- The live pin of a solar connector: 15 A, 1,500 V DC, closed by hand onto spring leaves in the mate.
- Datum: the plane where four plastic tines catch it from behind; + is toward the mate.
- Mate: needs a 4.0 mm round pin with its tip at +19.
- Housing: guides the contact in a 6.0 to 6.15 mm bore and stops it at +3.3. Past that step the passage narrows from 4.6 to 4.2 mm.
- Tines: close to 4.3 mm at the datum and open to 6.4 mm at −10. The contact arrives from behind, at any angle of turn.
- Lead: 4 mm² tinned copper, 56 strands of 0.3 mm, attached at the rear.
- Pull on the lead: 80 N.
- Made 400,000 times a year.

Because the contact may arrive at any angle, it is round all through: a collar 5.8 mm across and 3 mm long gives the tines a shoulder to catch wherever they land. It has 0.3 mm of play before the housing's step.

A round part in this quantity suits cold forming from wire, which also gives a closed barrel without a seam. CuCr1Zr conducts well and is firmer than pure copper; tin plating protects the contact face. The 4.0 mm pin has 12.6 mm² of section, or 1.2 A/mm² at 15 A.

The tip narrows over 1.4 mm and is rounded, so that it lifts the mate's leaves without scraping them.

At the rear, the barrel is 4.2 mm outside, 2.9 mm inside and formed 7 mm deep; crimping lengthens it by 1 mm, to the 8 mm drawn. A hexagon die closes 5 mm of it to 3.3 mm across flats. Barrel and strands go from 11.2 to 9.4 mm², which is 16% and packs the strands solid.

The part in CadQuery (millimetres):

```python
"""Pin contact."""

import cadquery as cq

STRANDS_D = 2.1  # 56 strands of 0.3, compacted in the crimp
PLAY = 0.1
PIN_D = 4
CONTACT_D, EDGE = 5.8, 0.15
BARREL_D, BARREL_L, BARREL_BORE, BARREL_DEPTH = 4.2, 10, 2.9, 8  # closed crimp barrel for 4 mm2
CRIMP_AF, CRIMP_FROM, CRIMP_TO, CRIMP_RAMP = 3.3, -8.5, -3.5, 0.8
PIN_L, PIN_COLLAR, PIN_NOSE, PIN_TIP_D, PIN_TIP_R = 19, 3, 1.4, 3.2, 1.2


def turned(*profile):
    """A solid of revolution about z from (diameter, z) corners; a third number rounds the corner."""
    points = [(d / 2, z) for d, z, *_ in profile]
    side = cq.Sketch().polygon(points + points[:1])
    for d, z, r in (corner for corner in profile if len(corner) == 3):
        side = side.vertices(cq.selectors.NearestToPointSelector((d / 2, z, 0))).fillet(r).reset()
    return cq.Workplane("XZ").placeSketch(side).revolve(360, (0, 0, 0), (0, 1, 0))


def barrel():
    """The profile from the floor of the crimp barrel round to the shoulder, drawn as crimped."""
    floor, mouth = BARREL_DEPTH - BARREL_L, -BARREL_L
    waist = [(BARREL_BORE, CRIMP_TO + CRIMP_RAMP), (STRANDS_D, CRIMP_TO), (STRANDS_D, CRIMP_FROM), (BARREL_BORE, CRIMP_FROM - CRIMP_RAMP)]
    return [(0, floor), (BARREL_BORE, floor - 0.3), *waist, (BARREL_BORE, mouth + 0.5), (BARREL_BORE + 0.6, mouth),
            (BARREL_D, mouth), (BARREL_D, 0), (CONTACT_D - 2 * EDGE, 0), (CONTACT_D, EDGE)]


def pin_front():
    return [(CONTACT_D, PIN_COLLAR - EDGE), (CONTACT_D - 2 * EDGE, PIN_COLLAR), (PIN_D, PIN_COLLAR, EDGE), (PIN_D, PIN_L - PIN_NOSE), (PIN_TIP_D, PIN_L, PIN_TIP_R), (0, PIN_L)]


front = pin_front()

solid = turned(*barrel(), *front)

flat = (
    cq.Workplane("XZ")
    .polyline([
        (BARREL_D / 2 + PLAY, CRIMP_FROM - CRIMP_RAMP),
        (BARREL_D / 2 + PLAY, CRIMP_TO + CRIMP_RAMP),
        (CRIMP_AF / 2, CRIMP_TO),
        (CRIMP_AF / 2, CRIMP_FROM),
    ])
    .close()
    .extrude(BARREL_D / 2, both=True)
)
for turn in range(30, 360, 60):
    solid = solid.cut(flat.rotate((0, 0, 0), (0, 0, 1), turn))

result = solid
```
